A hollow robot joint needs a tube through its middle that turns with the output, shields the leads from the motor shaft, and brings the output's angle back to an encoder at the rear. Measured from the output flange's rear face: the flange has a 20 mm bore, 5 mm deep. Behind it the motor shaft, with a 24 mm bore, spins at up to 2,500 rpm. A ball bearing of 20 x 27 x 4 mm sits from 114.1 to 118.1 mm, and a magnet ring with a 20 mm bore and a set screw follows, up to 123.7 mm. Two leads of up to 4.2 mm and a 1.5 mm lead pass through with their plugs on, the largest about 16 x 8 mm. The tube carries no torque but the bearing's drag. We need 120 a year.

The plugs set the bore and the spinning shaft sets the outside. Drawn 6061 tube of 22 x 2 mm suits both: 18 mm inside passes a plug 17.9 mm across its corners, and 22 mm outside leaves 1 mm to the shaft all round. Only the ends are turned, so the long middle stays as drawn. The plug has just 0.1 mm to spare, though, and a drawn bore can come out about 0.2 mm small. So each cut piece is tried with a 17.95 mm gauge pin before it is turned, and a tight one is reamed to 18 mm.

- **Front:** turned to 20.04 mm over 5 mm, and pressed into the flange up to the 1 mm shoulder, which sets its position along the axis.
- **Rear:** a 20.01 mm journal grips the bearing's inner ring. It runs 1 mm past the bearing, so the shoulder doesn't touch it.
- **Magnet ring's seat:** 19.98 mm, so the ring slides on by hand before its screw is tightened.
- **Length:** 128.7 mm, flush with flange and magnet ring. The inside edges are chamfered at both ends for the leads.

The model, in FreeCAD:

```python
"""Large cable tube. The output flange's rear face, from which the brief measures, lies at z = 65.5; the rear is towards -z."""

import FreeCAD as App
import Part
from FreeCAD import Vector

FLANGE_T = 3
PLAY = 0.04
JOURNAL_TIGHT = 0.01
CABLE_TUBE_TIGHT = 0.04
RING_T = 5
READER_GAP = 0.6
READER_T = 4.5


def joint_size(**sizes):
    """The sizes of a joint with its stations along z: the output looks to +z, the branch to +x, and their axes cross at the origin."""
    s = dict(sizes)
    s["seat"] = s["output"] - FLANGE_T - s["gear_out"]
    s["input_end"] = s["seat"] - s["gear_input"]
    s["stack_end"] = s["input_end"] - 2 - s["stack"]
    s["wall_front"] = s["stack_end"] - s["winding"] - 1
    s["wall_back"] = s["wall_front"] - s["bearing"][2] - 1.5
    s["brake_end"] = s["wall_back"] - s["brake_l"]
    s["reader_front"] = s["brake_end"] - 0.5 - RING_T - READER_GAP
    s["reader_end"] = s["reader_front"] - READER_T
    s["tube_end"] = s["reader_end"] - READER_GAP - RING_T
    return s


LARGE = joint_size(output=68.5, floor=5,
                   gear_out=21, gear_input=33.5,
                   stack=23, winding=5.5, bearing=(30, 37, 4),
                   brake_l=16, tube=(22, 2), tube_bearing=(20, 27, 4))


def half_section(points):
    corners = [Vector(x, 0, z) for x, z in points]
    return Part.Face(Part.makePolygon(corners + corners[:1]))


def cable_tube_section(s):
    """One end is pressed into the output flange up to its shoulder; the other runs in the reader's bearing and carries the output's ring."""
    outside, inside, end = s["tube"][0] / 2, s["tube"][0] / 2 - s["tube"][1], s["tube_bearing"][0]
    ring, journal, seat = (end - PLAY / 2) / 2, (end + JOURNAL_TIGHT) / 2, (end + CABLE_TUBE_TIGHT) / 2
    back, front, edge = s["reader_end"] + s["tube_bearing"][2] + 1, s["output"] - FLANGE_T, 0.3
    low, high = s["tube_end"], front + s["floor"]
    return [(inside + edge, low), (ring - edge, low), (ring, low + edge), (ring, s["reader_end"] - READER_GAP), (journal, s["reader_end"]), (journal, back), (outside, back), (outside, front),
            (seat, front), (seat, high - edge), (seat - edge, high), (inside + edge, high), (inside, high - edge), (inside, low + edge)]


s = LARGE

tube = half_section(cable_tube_section(s)).revolve(Vector(0, 0, 0), Vector(0, 0, 1), 360)

result = tube
Part.show(result)
```
